- Clear window in the rear wall of a winding machine's guard. It keeps hands out and broken wire in, and lets four winding wires enter from spools behind.
- Datum: the middle of the opening, seen from behind.
- Opening between aluminium profiles: 1170 x 414.25 mm. Their slots are 8.2 mm wide and 12.25 mm deep, and a rubber strip fills what the pane leaves free. The strip's heel, beyond the pane's edge, is hollow and can be squeezed by 3 mm.
- Wires enter 17.9 mm below the middle, at −331.5, −96.5, 138.5 and 373.5 mm across, through glued ceramic eyelets with a 4.94 mm shank and an 8 mm flange.
- Workshop temperatures may change by 30 °C.
- 30 a year.

Someone will lean on a window this wide, and a snapped wire can whip against it. I choose polycarbonate, 5 mm thick, which bends where acrylic or glass would crack. It leaves 3.2 mm of the slot's width for the rubber strip.

The sheet reaches 9 mm into the slots on every side, so it measures 1188 x 432.25 mm. It could go deeper, but polycarbonate grows: 0.065 mm per metre and degree x 1.19 m x 30 °C is about 2.3 mm, or 1.2 mm at each end. The slots leave 3 mm, and the strip's hollow heel gives way there.

Routing from sheet cuts outline and holes in one holding, so the four 5 mm holes land in line with the wires. They fit the eyelets' shanks with just enough room for glue. The corners are cut off by 2 mm.

The model, in OpenSCAD:

```openscad
// Upper rear pane.

$fn = 96;

function pair(half, middle = 0) = [middle - half, middle + half];

function row(count, pitch, middle = 0) =
    [for (k = [0 : count - 1]) middle + (k - (count - 1) / 2) * pitch];

WIDTH = 1250;
FRAME_TOP = 745;
PAD_T = 15;
SHEET = 1.5;
BED_T = 30;
BED_UNDER = FRAME_TOP + PAD_T;
BED_TOP = BED_UNDER + BED_T;
DECK = BED_TOP + SHEET;
STATION_PITCH = 235;
STATION_XS = row(4, STATION_PITCH);
EYELET_D = 5;
PROFILE = 40;
SLOT_W = 8.2;
HALF = PROFILE / 2;
ROOF = 1740;
SPAN_X = WIDTH - 2 * PROFILE;
LOW_RAIL_Z = DECK + HALF;
TOP_RAIL_Z = ROOF - HALF;
MID_RAIL_Z = (LOW_RAIL_Z + TOP_RAIL_Z) / 2;
PANE_T = 5;
PANE_BITE = 9;
REAR_OPENING = [SPAN_X, MID_RAIL_Z - LOW_RAIL_Z - PROFILE];
TENSIONER_X = -51;
TENSIONER_W = 48;
WIRE_X = TENSIONER_W / 2 + 6;
WIRE_INLET_Z = 1475;
eps = 0.01;

function octagon(us, vs, cut) = [
    [us[0] + cut, vs[0]], [us[1] - cut, vs[0]],
    [us[1], vs[0] + cut], [us[1], vs[1] - cut],
    [us[1] - cut, vs[1]], [us[0] + cut, vs[1]],
    [us[0], vs[1] - cut], [us[0], vs[0] + cut]
];

// Drills down from each point.
module drill(diameter, points, depth) {
    for (p = points)
        translate(p - [0, 0, depth + eps])
            cylinder(d = diameter, h = depth + 2 * eps);
}

// Lies against the outer lips of the slots; z = 0 is their middle.
module pane(opening) {
    translate([0, 0, SLOT_W / 2 - PANE_T])
        linear_extrude(height = PANE_T)
            polygon(octagon(pair(opening[0] / 2 + PANE_BITE), pair(opening[1] / 2 + PANE_BITE), 2));
}

WIRE_INLETS = [
    for (x = STATION_XS)
        [-(x + TENSIONER_X + WIRE_X), WIRE_INLET_Z - (MID_RAIL_Z + TOP_RAIL_Z) / 2, SLOT_W / 2]
];

difference() {
    pane(REAR_OPENING);
    drill(EYELET_D, WIRE_INLETS, PANE_T);
}
```
